The top plate of a helicopter's frame holds the mast's upper bearing and the rotor-control servos.

Datum: mast axis and underside; x to port, y aft, z up, in mm.

- Side plates: inner faces at x = ±57; M4 screws at y = −12 and 36, z = 4.
- Bearing 32 × 9, top at z = 20.
- Tower below: 40 square, with a spigot 27 across and 3 high; four M3 screws from above on a 31 square.
- Servo brackets stand at z = 8; M3 screws from below at (26, −49), (26, −71), (±48.5, 58), (±29.4, 47).
- A control arm pivots on an M3 screw along x at y = 75, z = 13; its seat is at x = 12.
- A key must reach a screw below (0, 60.6).
- A tube begins at y = 85.
- Loads: 250 N sideways at the bearing, 140 N from each servo.
- 40 a year.

Bearing and tower must share one axis, so both seats belong in one solid piece. I mill it from 6061 plate and bore the two in line.

The plate is 8 mm thick, which puts the servo brackets at their height and gives the M4 end threads enough metal. A 38 mm boss rises to z = 20 round the bearing. It just clears the heads of the tower's screws. The 27 mm bore for the spigot runs up through it and leaves a 2.5 mm ledge under the bearing's outer ring.

The outline follows the loads. A 14 mm wide arm reaches forward to y = −78 for the front servo, and the wide rear carries the other two. A tongue 24 mm wide ends at y = 84, short of the tube, with a block on it for the control arm's pivot. Two side windows save weight. A third, tapering aft, lets the key down to the screw at y = 60.6.

CAD program (build123d, mm):

```python
"""Deck. Carries the mast's upper bearing, the three swash servos and the fixed scissor."""

from itertools import pairwise
from build123d import *

X, Y, Z = Vector(1, 0, 0), Vector(0, 1, 0), Vector(0, 0, 1)
SIDES = (1, -1)  # port, starboard
BOOM_Z = 565
FRAME_X, PLATE_T = 57, 2  # half the room between the side plates
TOWER_SPIGOT = (27, 3)
TOWER_SCREWS = 31
MAST_BEARING_Z = 588
DECK_Z, DECK_T, DECK_SCREW_Y = 577, 8, (-12, 36)
LOWER_BALL_R = 45
BALL_HALF = 5
SERVO_Z, SERVO_HORN, SHORT_HORN, SERVO_BALL = 605, 25, 15, 12
SERVO_AZIMUTHS = ((-90, 1), (30, 1), (150, -1))  # and the side on which the case lies
BRACKET_T = 8
BRACKET_FOOT = 22
GUIDE_Y = 75
GUIDE_PIVOT_Z = 590
THROTTLE_Z = 500
THROTTLE_SERVO_Y = -292
TAIL_SERVO_Y = 205
HUB_W = 24
LINK_T = 4
RING_BALL_R = 16
PITCHES = {3: 0.5, 4: 0.7, 5: 0.8, 6: 1.0, 8: 1.25}
PRESS = 0.01  # how much smaller than its bearing a seat is bored; up to three times that where the fit itself carries load
CLEAR = {3: 3.4, 4: 4.5, 5: 5.5, 6: 6.6}


def at(point, z=Z, x=None):
    return Plane(point, x_dir=x, z_dir=z).location


def spot(place, *point):
    return (place * Pos(*point)).position


def heading(place, way):
    return spot(place, way) - place.position


def hole(d, depth, way, *points):
    """Drills from each point along way."""
    with Locations(*(at(p, way) for p in points)):
        Cylinder(d / 2, depth, align=(Align.CENTER, Align.CENTER, Align.MIN), mode=Mode.SUBTRACT)


def tapped(d, depth, way, *points):
    """A blind coarse thread, with its core drilled three pitches deeper."""
    hole(d, depth, way, *points)
    hole(d - PITCHES[d], depth + 3 * PITCHES[d], way, *points)


def seat(d, depth, way, *points):
    """A fitting bore with a lead-in."""
    hole(d, depth, way, *points)
    with Locations(*(at(p, way) for p in points)):
        Cone(d / 2 + 0.4, d / 2, 0.4, align=(Align.CENTER, Align.CENTER, Align.MIN), mode=Mode.SUBTRACT)


def plate(points, radius=0, plane=Plane.XY):
    """An outline with rounded corners."""
    area = sum(a[0] * b[1] - a[1] * b[0] for a, b in pairwise([*points, points[0]]))
    with BuildSketch(plane) as outline:
        Polygon(*(points if area > 0 else points[::-1]), align=None)
        if radius:
            fillet(outline.vertices(), radius)
    return outline.sketch


def both(half):
    """An outline from its half on +x."""
    return [*half, *((-x, y) for x, y in half[::-1] if x)]


def block(x, y, z, radius=0, mode=Mode.ADD):
    """A box between limits, with its upright edges rounded."""
    extrude(plate([(x[0], y[0]), (x[1], y[0]), (x[1], y[1]), (x[0], y[1])], radius, Plane.XY.offset(z[0])), z[1] - z[0], dir=Z, mode=mode)


def boss(d, length, way, *points):
    with Locations(*(at(p, way) for p in points)):
        Cylinder(d / 2, length, align=(Align.CENTER, Align.CENTER, Align.MIN))


def square(size, z=0):
    return [(sx * size / 2, sy * size / 2, z) for sx in SIDES for sy in SIDES]


TAIL_SERVO_Z = BOOM_Z + RING_BALL_R - LINK_T / 2 - BALL_HALF - SHORT_HORN


def end_threads(*places, depth=9):
    """M4 into both ends of what lies between the side plates, at (y, z)."""
    for s in SIDES:
        tapped(4, depth, -s * X, *((s * FRAME_X, y, z) for y, z in places))


def radial(azimuth):
    return X.rotate(Axis.Z, azimuth)


SERVO_PLACES = [at(radial(a) * (LOWER_BALL_R + SERVO_HORN) + radial(a + 90) * (s * SERVO_BALL) + Z * SERVO_Z, radial(a + 90) * -s, -radial(a)) for a, s in SERVO_AZIMUTHS]
SERVO_PLACES += [at((-FRAME_X + BRACKET_T + 10, TAIL_SERVO_Y, TAIL_SERVO_Z), X, Y), at((-FRAME_X - PLATE_T - BRACKET_T - 10, THROTTLE_SERVO_Y, THROTTLE_Z), -X, -Y)]
BRACKET_PLACES = [at(spot(p, 10, 0, -10 - BRACKET_T / 2), heading(p, Z), Z.cross(heading(p, Z))) for p in SERVO_PLACES]
BRACKET_FEET = [spot(p, s * BRACKET_FOOT / 2, DECK_Z - SERVO_Z, 0) for p in BRACKET_PLACES[:3] for s in SIDES]

top = MAST_BEARING_Z + 9 - DECK_Z
outline = [(FRAME_X, -20), (FRAME_X, 64), (HUB_W / 2, 64), (HUB_W / 2, GUIDE_Y + 9), (-HUB_W / 2, GUIDE_Y + 9), (-HUB_W / 2, 64), (-FRAME_X, 64), (-FRAME_X, -20), (-14, -24), (19, -34), (19, -78), (33, -78), (33, -24)]
with BuildPart() as deck:
    extrude(plate(outline, 4), DECK_T)
    boss(38, top, Z, (0, 0, 0))
    block((-HUB_W / 2, HUB_W / 2), (GUIDE_Y - 5, GUIDE_Y + 5), (0, top))
    for s in SIDES:
        extrude(plate([(s * 25, -4), (s * 51, -4), (s * 51, 27), (s * 25, 35)], 4), DECK_T, dir=Z, mode=Mode.SUBTRACT)
    extrude(plate(both([(16, 24), (16, 40), (5, 65)]), 4), DECK_T, dir=Z, mode=Mode.SUBTRACT)  # it opens over the tail pulley's screw
    seat(32 - PRESS, 9, -Z, (0, 0, top))
    seat(TOWER_SPIGOT[0], top, Z, (0, 0, 0))
    hole(CLEAR[3], DECK_T, Z, *((p.X, p.Y, 0) for p in BRACKET_FEET), *square(TOWER_SCREWS))
    tapped(3, 7, -X, (HUB_W / 2, GUIDE_Y, GUIDE_PIVOT_Z - DECK_Z))
    end_threads(*((y, DECK_T / 2) for y in DECK_SCREW_Y))

result = deck.part
```
